This is the floor of a palletizer's control cabinet, 1,424 mm wide and 333 mm deep, whose folded walls are welded on top of it. With x from the middle and y from the walls' front face, six M6 screws fix it to two stand rails at x = −550, 0 and 550, y = 30 and 303, and cables enter at y = 166.5 through an M32 gland at x = −600 and M63 glands at −480 and 560. Along the front, a foam strip 24 mm high must seal against the doors. At each side it meets an upright foam strip, 14 mm wide and 12 mm thick, which is glued to the wall's front face, runs down to the floor and gives way to the door's hinged edge as that swings inward. Damp hall, 200 a year.

The rails carry the cabinet's weight close to the walls, so the floor itself can be 2 mm DC01. It is laser-cut with all its holes and bent once.

The front edge turns up into a lip 28 mm high. This gives the 24 mm foam strip a flat backing, stiffens the long free edge, and makes a sill against splashes. The lip is cut away for 14 mm at each end, where the upright strips run down to the floor and the doors' hinged edges swing in.

The screw holes are 7.5 mm for M6, because a folded sheet has to meet a welded stand. The gland holes are 0.5 mm over thread size, 32.5 and 63.5 mm, and sit midway between the rails, so the glands and their nuts can be reached from below and above.

The part in CadQuery (millimetres):

```python
"""Console floor. y = 0 is the walls' front face; the lip stands in front of it, from y = -4 to -2."""

import cadquery as cq

SIDES = (-1, 1)
WIDE = {5: 6.5, 6: 7.5, 8: 10.5, 10: 12.5, 12: 14.5, 16: 19}  # where weldments and folded sheets meet
CONSOLE_W = 1424
CONSOLE_D = 333
CONSOLE_T = 2
STAND_Y = CONSOLE_D / 2 - 30
FLOOR_SCREWS, GLANDS = (-550, 0, 550), [(-600, 32), (-480, 63), (560, 63)]
SIDE_SEAL = (14, 12)
LIP = 28


def folded(t):
    """The sheet's section, bent to an inside radius of one thickness."""
    return (
        cq.Workplane("YZ")
        .moveTo(-2 * t, LIP)
        .lineTo(-2 * t, 2 * t)
        .tangentArcPoint((0, 0), relative=False)
        .lineTo(CONSOLE_D, 0)
        .lineTo(CONSOLE_D, t)
        .lineTo(0, t)
        .tangentArcPoint((-t, 2 * t), relative=False)
        .lineTo(-t, LIP)
        .close()
    )


t = CONSOLE_T
p = folded(t).extrude(CONSOLE_W / 2, both=True)

# room for the upright foam strip and the door's hinged edge
p = p.cut(
    cq.Workplane("XY")
    .pushPoints([(s * (CONSOLE_W - SIDE_SEAL[0]) / 2, -t) for s in SIDES])
    .rect(SIDE_SEAL[0], 2 * t)
    .extrude(LIP)
)

p = p.cut(
    cq.Workplane("XY")
    .pushPoints([(x, CONSOLE_D / 2 + s * STAND_Y) for x in FLOOR_SCREWS for s in SIDES])
    .circle(WIDE[6] / 2)
    .extrude(t)
)
for x, d in GLANDS:
    p = p.cut(cq.Workplane("XY").center(x, CONSOLE_D / 2).circle((d + 0.5) / 2).extrude(t))

result = p
```
